Please design the lower plate of a hexacopter's centre frame, 30 a year. Measure from its centre, angles from +x.

- Six arm clevises at 30° and every 60° on: four M4 screws each, 141 and 165 out, 29 either side. Each has a 6 mm latch finger that moves radially from 156 to 164.
- Cover: M4 at radius 170, at 0° and every 60°.
- Payload: M4 at (±92, ±42).
- Legs: M4 at (±24, ±88.1) and (±24, ±108.1); 10 mm lead bushes at (0, ±98.1).
- Circuit board: M3 at (±28, ±28).
- Button, 8 mm, at (−110, 0); vent, 10 mm, at (56, −97).

A gasket reaches radius 148 at the cover screws' angles; rain outside it must drain. The cover's inner wall is at radius 184. Each arm pulls outward with 1,100 N in the plate's plane; the payload pulls down with 300 N.

The main load lies in the plane of the plate, so a thin flat sheet carries it. In 2 mm aluminium 6061-T6, four M4 screws share 1,100 N: 1,100 / (4 × 4 × 2) = 34 MPa of bearing pressure.

A laser cuts the outline and all the holes from one drawing, with no tool to pay for. The disc is 360 across. That leaves 4 mm to the cover's wall and nearly 8 mm of metal outside the cover's screw holes.

The latch fingers get slots 8 wide, which clear them by 1 mm all round, so the plate never acts as their stop. Six more slots, 5 wide at radius 154, lie just outside the gasket and drain the outer bay. Screw holes are 4.5 and 3.4, to take up small errors between neighbours.

The plate is too large for our tumbler, so the rim and slots are chamfered 0.3 on the mill before anodising.

The model, in CadQuery:

```python
"""Lower plate."""

import math
import cadquery as cq

ARM_ANGLES = (30, 90, 150, 210, 270, 330)
HINGE_R = 220
CLEAR = {2.5: 2.9, 3: 3.4, 4: 4.5, 5: 5.5, 6: 6.6}
FOOT_SCREW_R = 170
LOWER_T = 2
LOWER_R = 180
EDGE_BREAK = 0.3
BELLY_VENT_AT = (56, -97)
BUTTON_AT = (-110, 0)
BOARD_HOLES = [(x, y) for x in (-28, 28) for y in (-28, 28)]
CLEVIS_SCREWS = [(x, y) for x in (-79, -55) for y in (-29, 29)]
BOLT_TRAVEL = 8
KNOB_X = -56
KNOB_SHANK = 6
TRACK, SPLAY, LEG_L, LEG_OFFSET = 698, 15.6, 682, 14
PIVOT_Y = TRACK / 2 + LEG_OFFSET * math.cos(math.radians(SPLAY)) - LEG_L * math.sin(math.radians(SPLAY))
WEB_Y = -81
WEB_PITCH = 20
WEB_SCREW_X = 24
RETRACT_WAY = 10
HANGER_SCREWS = [(x, WEB_Y + y) for x in (-WEB_SCREW_X, WEB_SCREW_X) for y in (-WEB_PITCH / 2, WEB_PITCH / 2)]
HANGERS = [(x, y) for x in (-92, 92) for y in (-42, 42)]


def polar(r, angle):
    return r * math.cos(math.radians(angle)), r * math.sin(math.radians(angle))


def at_hinge(angle, x, y):
    c, s = polar(1, angle)
    return (HINGE_R + x) * c - y * s, (HINGE_R + x) * s + y * c


CLEVIS_HOLES = [at_hinge(a, x, y) for a in ARM_ANGLES for x, y in CLEVIS_SCREWS]
WEB_HOLES = [(x, side * (PIVOT_Y + y)) for side in (-1, 1) for x, y in HANGER_SCREWS]
FOOT_ANGLES = [a + 30 for a in ARM_ANGLES]


def make_lower_plate():
    knob_slot_w = KNOB_SHANK + 2
    vent_r = 154 * math.cos(math.radians(7))
    vent_l = 2 * 154 * math.sin(math.radians(7))
    return (
        cq.Workplane("XY")
        .circle(LOWER_R)
        .extrude(LOWER_T)
        .polarArray(HINGE_R + KNOB_X - BOLT_TRAVEL / 2, ARM_ANGLES[0], 360, len(ARM_ANGLES))
        .slot2D(BOLT_TRAVEL + knob_slot_w, knob_slot_w)
        .cutBlind(LOWER_T)
        # low vents and drains, outside the gasket
        .polarArray(vent_r, FOOT_ANGLES[0], 360, len(FOOT_ANGLES))
        .slot2D(vent_l + 5, 5, 90)
        .cutBlind(LOWER_T)
        .faces("|Z")
        .edges()
        .chamfer(EDGE_BREAK)
        .faces(">Z")
        .workplane(origin=(0, 0, 0))
        .pushPoints(CLEVIS_HOLES + HANGERS + WEB_HOLES + [polar(FOOT_SCREW_R, a) for a in FOOT_ANGLES])
        .hole(CLEAR[4])
        .pushPoints(BOARD_HOLES)
        .hole(CLEAR[3])
        .pushPoints([(0, side * (PIVOT_Y + WEB_Y)) for side in (-1, 1)])
        .hole(RETRACT_WAY)
        .pushPoints([BUTTON_AT])
        .hole(8.3)
        .pushPoints([BELLY_VENT_AT])
        .hole(10)
    )


result = make_lower_plate()
```
